It closes a robot's right flank between two wheels, whose tyres begin at x = ±147 mm, and carries the electronics there. Measure x from midway between the axles, y outwards from the centreline, z from the floor. The deck's top is at z = 126 and its edge at y = 102, with an M4 thread on an ear at (5, 121). Floor tabs with outer faces at y = 164 have M5 threads at z = 33, x = −105, −77, 42, 66 and 90; between x = −60 and 31 cables need an opening up to z = 47. Inside go a driver board on 30 mm M3 standoffs at x = 46 and 119, z = 66 and 96, and a converter, 58 x 52 mm, cooled through its base, with M3 threads at x = 49, 71 and 93, y = 110 and 150. On top go two 16 mm push buttons with 18 mm nuts, a 16 mm cable bush at (−102, 136) and a 10 x 9 mm strain relief at (0, 152). Twenty a year, dry rooms.

One bend is enough: a wall that lies on the floor tabs and a top flange that laps 12 mm onto the deck. At 20 a year I cut every opening by laser in 2 mm 5052 sheet and need no tool.

The flange is also the converter's heat sink, so the converter bolts flat against its underside. The board hangs from the wall on its standoffs. When the cover comes off, the electronics come with it and can be reached on the bench.

The bend has a 4 mm inside radius, so the flat of the flange ends at y = 160. I put the buttons at y = 147.5, where the corners of their nuts reach 157.9 and still seat flat. The converter's edge at 156 is clear too.

The cover runs from x = −118 to 132, which leaves 15 mm to the front tyre. Its foot ends 22 mm above the floor, with a 91 mm notch for the cables. Powder coat covers the cut edges.

CAD program (build123d, mm):

```python
"""Right side cover. The flange's top face is z = 0, 128 above the floor; outwards is -y."""

import math
from build123d import *

CLEAR = {3: 3.4, 4: 4.5, 5: 5.5, 6: 6.6}
CLINCH_HOLE = {4: 5.4, 5: 6.4}
DRILL_POINT = 140
SHEET, BEND_R = 2, 2  # folded panels, unless they have their own
PLATE = 3  # the deck's thickness
DOWN = (0, 0, -1)
FORE = (1, 0, 0)
SIDES = (-1, 1)
BEAM_T = 12
BEAM_Z = 76
RAIL_H = 35
RAIL_Z = BEAM_Z + BEAM_T
DECK_Z = RAIL_Z + RAIL_H
DECK_TOP = DECK_Z + PLATE
EAR_X = 5
COVER_SCREW_Y = 121
SWITCH_AT = (-60, 146)
SWITCH_BUSH = 12
POD_X0 = -118
POD_X1 = 132
POD_Y = 166
PAN_Z = 18
PAN_TOP = PAN_Z + SHEET
COVER_TOP, COVER_LOW, COVER_IN, COVER_BEND_R = DECK_TOP + SHEET, 22, 90, 4
SKIRT_Z1 = 47
SKIRT_SCREW_Z = 33
SKIRT_SCREW_X = (-105, -77, 42, 66, 90)
NOTCH_X0 = -60
NOTCH_X1 = 31
BUTTON_X, BUTTON_Y, BUTTON_HOLE = (-72, -42), 147.5, 16.2
BUNDLE_AT, LOOP_AT, CHARGE_AT = (-102, -136), (0, -152), (-98, 140)
CONVERTER_AT = (71, 130)
CONVERTER_PITCH = (22, 40)
BOARD_AT = (82.5, 81)
BOARD_PITCH = (73, 30)
BATTERY = (100, 170, 64)
BATTERY_X = -26
BAY_W, BAY_TOP = BATTERY[0] + 4, PAN_TOP + BATTERY[2] + 3  # the opening in the left cover
DOOR_EAR = 66
DOOR_SCREW_X = 60
DOOR_SCREW_Z = 58
GRIP_HOLE = 10
GRIP_FLATS = 9
BASE = (Align.CENTER, Align.CENTER, Align.MIN)


def corners(pitch):
    return [(a * pitch[0] / 2, b * pitch[1] / 2) for a in SIDES for b in SIDES]


def drilled(d, depth, along, points, **more):
    """Holes that start at the points and run along a direction."""
    return dict(d=d, depth=depth, along=along, points=list(points), **more)


def cut_holes(*patterns):
    for holes in patterns:
        mouths = [Plane(origin=p, z_dir=holes["along"]) for p in holes["points"]]
        with Locations(*mouths):
            Cylinder(holes["d"] / 2, holes["depth"], align=BASE, mode=Mode.SUBTRACT)
            if "tap" in holes:
                Cylinder(holes["tap"] / 2, holes["length"], align=BASE, mode=Mode.SUBTRACT)
        if holes.get("blind"):
            with Locations(*[mouth.offset(holes["depth"]) for mouth in mouths]):
                Cone(holes["d"] / 2, 0, holes["d"] / 2 / math.tan(math.radians(DRILL_POINT / 2)), align=BASE, mode=Mode.SUBTRACT)


def outline(plane, points):
    """A polygon on a plane; a third number rounds that corner."""
    with BuildSketch(plane) as shape:
        with BuildLine():
            Polyline(*[p[:2] for p in points], close=True)
        make_face()
        for x, y, r in (p for p in points if len(p) > 2):
            fillet(shape.vertices().sort_by_distance((x, y, 0))[0], r)
    return shape.sketch


def folded(plane, path, t=SHEET, r=BEND_R):
    """The section of a sheet with square bends: the path is one face, and the metal lies to its left."""
    ways = [(Vector(b) - Vector(a)).normalized() for a, b in zip(path, path[1:])]
    near, far = [], []
    for k, point in enumerate(path):
        legs = ways[max(k - 1, 0):k + 1]
        other = Vector(point) + sum((Vector(-w.Y, w.X) * t for w in legs), Vector())
        radii = [(), ()] if len(legs) == 1 else [(r + t,), (r,)][::1 if legs[0].cross(legs[1]).Z > 0 else -1]
        near.append((*point, *radii[0]))
        far.append((other.X, other.Y, *radii[1]))
    return outline(plane, near + far[::-1])


DOOR_SCREWS = [(BATTERY_X + s * DOOR_SCREW_X, DOOR_SCREW_Z) for s in SIDES]
SKIRT_SCREWS = {-1: SKIRT_SCREW_X, 1: [x for x in SKIRT_SCREW_X if abs(x - BATTERY_X) > DOOR_EAR]}
NOTCHES = {-1: ((NOTCH_X0 + NOTCH_X1) / 2, NOTCH_X1 - NOTCH_X0, SKIRT_Z1), 1: (BATTERY_X, BAY_W, BAY_TOP)}  # middle, width and top on each side
CONVERTER_SCREWS = [(a * CONVERTER_PITCH[0], b * CONVERTER_PITCH[1] / 2) for a in (-1, 0, 1) for b in SIDES]
BOARD_SCREWS = [(BOARD_AT[0] + x, BOARD_AT[1] + z) for x, z in corners(BOARD_PITCH)]
side = -1

low = COVER_LOW - COVER_TOP
path = [(side * POD_Y, low), (side * POD_Y, 0), (side * COVER_IN, 0)][::side]
inward = (0, -side, 0)
middle, width, top = NOTCHES[side]
with BuildPart() as cover:
    extrude(folded(Plane.YZ.offset(POD_X0), path, r=COVER_BEND_R), POD_X1 - POD_X0, FORE)
    with BuildSketch(Plane.XZ):
        with Locations((middle, low)):
            RectangleRounded(width, 2 * (top - COVER_LOW), 4)
    extrude(amount=POD_Y, both=True, mode=Mode.SUBTRACT)
    cut_holes(
        drilled(CLEAR[5], SHEET, inward, [(x, side * POD_Y, SKIRT_SCREW_Z - COVER_TOP) for x in SKIRT_SCREWS[side]]),
        drilled(CLEAR[3], SHEET, inward, [(x, side * POD_Y, z - COVER_TOP) for x, z in BOARD_SCREWS]),
        drilled(CLEAR[3], SHEET, DOWN, [(CONVERTER_AT[0] + x, side * CONVERTER_AT[1] + y, 0) for x, y in CONVERTER_SCREWS]),
        drilled(CLEAR[5], SHEET, DOWN, [(EAR_X, side * COVER_SCREW_Y, 0)]))
    if side < 0:
        cut_holes(
            drilled(BUTTON_HOLE, SHEET, DOWN, [(x, -BUTTON_Y, 0) for x in BUTTON_X]),
            drilled(16, SHEET, DOWN, [(*BUNDLE_AT, 0)]))
        with BuildSketch():
            with Locations(LOOP_AT):
                Circle(GRIP_HOLE / 2)
                Rectangle(2 * GRIP_HOLE, GRIP_FLATS, mode=Mode.INTERSECT)
        extrude(amount=-SHEET, mode=Mode.SUBTRACT)
    else:
        cut_holes(
            drilled(BUTTON_HOLE, SHEET, DOWN, [(*CHARGE_AT, 0)]), drilled(SWITCH_BUSH + 0.2, SHEET, DOWN, [(*SWITCH_AT, 0)]),
            drilled(CLINCH_HOLE[4], SHEET, inward, [(x, POD_Y, z - COVER_TOP) for x, z in DOOR_SCREWS]))

result = cover.part
```
